This plate is the chassis of a child's powered left knee. It holds a gearmotor ahead of the knee against a chain's pull. Datum: knee axis at the plate's inner face; x to the motor, y away from the thigh, z outward.

- Thigh bracket, inside: spigot 25.96 mm, 4 mm high; M4 threads at (12.7, −17.2) and (1.4, −21.3); 4 mm dowel at (8.6, −23.5).
- Gearhead, inside, at x = 105: 10 mm pilot, three M2.5 on 17 mm, one toward the knee.
- Post, outside: M4 at (80.3, 4.0) and (71.5, 5.7); 3 mm dowels at (88.2, 2.5) and (63.6, 7.2).
- Tensioner: M4 at x = 57, sliding from y = −8 to −16.5.
- Sprocket's stop dog: radius 20.5, 8 mm wide, 18° long, down to z = −1.6, swinging 110°. Turning clockwise from outside, its face halts at 101° on a 4 mm thick buffer, whose 10.6 mm round heel is 20° on, and on metal 2° later.

Chain pull 570 N; stop 16.1 N·m, in a runaway 50. The chain starts at z = 3.65, a moving link at −4.3. Ten a year.

The plate must hold two axes 105 mm apart and also halt the knee. I mill it from 7075, which needs no tooling at ten a year.

- It is 3 mm thick and tapers from 32 mm radius at the knee to 12.5 mm at the motor. The chain passes 0.65 mm above it, so the bracket and motor screws are countersunk.
- The 26 mm bore fits the spigot, which takes the chain's pull; the dowel stops rotation.
- The dog needs more depth than 3 mm. A crescent on the back thickens the plate to 6 mm there, and leaves 1 mm under the blind groove.
- The groove's floor steps up by 2 mm under the buffer. That ledge takes at most 16.1 / 0.0205 = 785 N on 6.3 × 1.6 mm, or 78 MPa; a runaway gives about 240 MPa.
- The groove runs 3° past full bend, so the dog never strikes that end.
- The groove widens to 10.5 mm round the buffer's heel, which is pressed in.
- Between the axes the plate is solid, 3 mm thick. A 25 × 26 mm window there would save 5 g, but from the leg's side a child's finger could reach through it to the sprocket's teeth and to the chain's slack run, which crosses that place 0.65 mm above the plate.

The model, in OpenSCAD:

```openscad
// Main plate left.

$fn = 96;
eps = 0.01;

KNEE_RANGE = 110;
CLEAR = [[2.5, 2.9], [3, 3.4], [4, 4.5], [5, 5.5]];
SINK = 2.26;  // countersink over the thread's size, for ISO 10642 heads
CENTRES = 105;  // knee to gearhead
DRIVE_TILT = 20;  // the module points this far above square to the thigh
PLATE_T = 3;
PLATE_R = 32;
NOSE_R = 12.5;
IDLER_X = 57;  // the tensioner bears on the run that is slack in extension
IDLER_SLOT = [8, 16.5];
SPIGOT_D = 26;
FRAME_SCREW = [6, 20.5];
FRAME_DOWEL = 25;
DOWEL_D = 4;
DOWEL_FIT = 0.02;  // tight in the bracket, sliding in the plate
PILOT_D = 10;
FACE_PCD = 17;
BIG_TEETH = 28;  // 3.5:1
SMALL_TEETH = 8;
CHAIN_P = 6.35;
GROOVE_R = 20.5;
GROOVE_W = 9.5;
GROOVE_Z = -2;
GROOVE_CORNER = 1.6;
GROOVE_OVER = 3;  // it runs so many degrees past full flexion
DOG_ARC = 18;
LEDGE_Z = 0;  // the groove's floor steps up under the buffer,
BUFFER_GIVE = 2;  // and halts the dog once that has given so many degrees
BUFFER_ARC = 20;
BUFFER_HEEL = 10.5;
CRESCENT_R = 21;  // the groove's back, on the plate's inner face
CRESCENT_W = 13.4;
CRESCENT_SPAN = [122, 323];
CRESCENT_CORNER = 4.5;
BAR_Z = -3;
POST_ASIDE = 0.8;  // away from that run, which dips 0.63 mm at every tooth of the small sprocket
FOOT_SCREWS_AT = [25, 34];
FOOT_DOWELS_AT = [17, 42];
POST_DOWEL_D = 3;

function clear(d) = lookup(d, CLEAR);

function sink_depth(d) = (SINK * d - clear(d)) / 2;

function polar(r, a) = [r * cos(a), r * sin(a)];

function arc(r, start, end) =
    let (n = ceil($fn * abs(end - start) / 360))
    [for (i = [0:n]) polar(r, start + (end - start) * i / n)];

function pitch_radius(teeth) = CHAIN_P / 2 / sin(180 / teeth);

RUN_ANGLE = asin((pitch_radius(BIG_TEETH) - pitch_radius(SMALL_TEETH)) / CENTRES);

DOG_AT = 270;  // toward the shank
BUFFER_FROM = DOG_AT - DRIVE_TILT + DOG_ARC / 2;  // the dog's face at a straight knee, as the main plate has it
BUFFER_TO = BUFFER_FROM + BUFFER_ARC;
GROOVE_FROM = BUFFER_FROM - DOG_ARC - KNEE_RANGE - GROOVE_OVER;

// A hole through the plate, with a lead-in at its upper mouth.
module bore(d, lead = 0) {
    translate([0, 0, -eps])
        cylinder(d = d, h = PLATE_T + 2 * eps);
    if (lead > 0)
        translate([0, 0, PLATE_T - lead])
            cylinder(r1 = d / 2, r2 = d / 2 + lead + eps, h = lead + eps);
}

// A part of a ring about the knee's axis, between two angles.
module sector(r, width, start, end, corner) {
    offset(r = corner)
        offset(delta = -corner)
            polygon(concat(
                arc(r + width / 2, start, end),
                arc(r - width / 2, end, start)
            ));
}

// A point of the thigh bracket, as the main plate has it.
module on_plate(x, y) {
    rotate(-DRIVE_TILT)
        translate([x, y])
            children();
}

// A point of the post's foot, which lies parallel to the chain's lower run.
module on_post(back) {
    translate([CENTRES, 0])
        rotate(RUN_ANGLE)
            translate([-back, POST_ASIDE])
                children();
}

// Solid between the axes: it keeps fingers from the sprocket and the chain.
module plate_profile() {
    hull() {
        circle(PLATE_R);
        translate([CENTRES, 0])
            circle(NOSE_R);
    }
}

module idler_slots() {
    for (side = [1, -1])
        hull()
            for (y = IDLER_SLOT)
                translate([IDLER_X, side * y])
                    circle(d = clear(4));
}

// The groove's deep part, which the dog runs in; it ends at the ledge.
module track_profile() {
    sector(GROOVE_R, GROOVE_W, GROOVE_FROM, BUFFER_FROM + BUFFER_GIVE, GROOVE_CORNER);
}

module groove_profile() {
    sector(GROOVE_R, GROOVE_W, GROOVE_FROM, BUFFER_TO, GROOVE_CORNER);
    translate(polar(GROOVE_R, BUFFER_TO))
        circle(d = BUFFER_HEEL);
}

module crescent_profile() {
    sector(CRESCENT_R, CRESCENT_W, CRESCENT_SPAN[0], CRESCENT_SPAN[1], CRESCENT_CORNER);
}

module main_plate_right() {
    difference() {
        union() {
            linear_extrude(PLATE_T)
                plate_profile();
            translate([0, 0, BAR_Z])
                linear_extrude(eps - BAR_Z)
                    crescent_profile();
        }

        translate([0, 0, -eps])
            linear_extrude(PLATE_T + 2 * eps)
                idler_slots();

        translate([0, 0, LEDGE_Z])
            linear_extrude(PLATE_T - LEDGE_Z + eps)
                groove_profile();
        translate([0, 0, GROOVE_Z])
            linear_extrude(PLATE_T - GROOVE_Z + eps)
                track_profile();

        bore(SPIGOT_D);
        translate([CENTRES, 0])
            bore(PILOT_D);

        for (side = [1, -1])
            on_plate(side * FRAME_SCREW[0], FRAME_SCREW[1])
                bore(clear(4), sink_depth(4));
        for (a = [60, 180, 300])
            translate([CENTRES, 0])
                translate(polar(FACE_PCD / 2, a))
                    bore(clear(2.5), sink_depth(2.5));

        on_plate(0, FRAME_DOWEL)
            bore(DOWEL_D + DOWEL_FIT);
        for (back = FOOT_DOWELS_AT)
            on_post(back)
                bore(POST_DOWEL_D + DOWEL_FIT);
        for (back = FOOT_SCREWS_AT)
            on_post(back)
                bore(clear(4));
    }
}

mirror([0, 1, 0])
    main_plate_right();
```
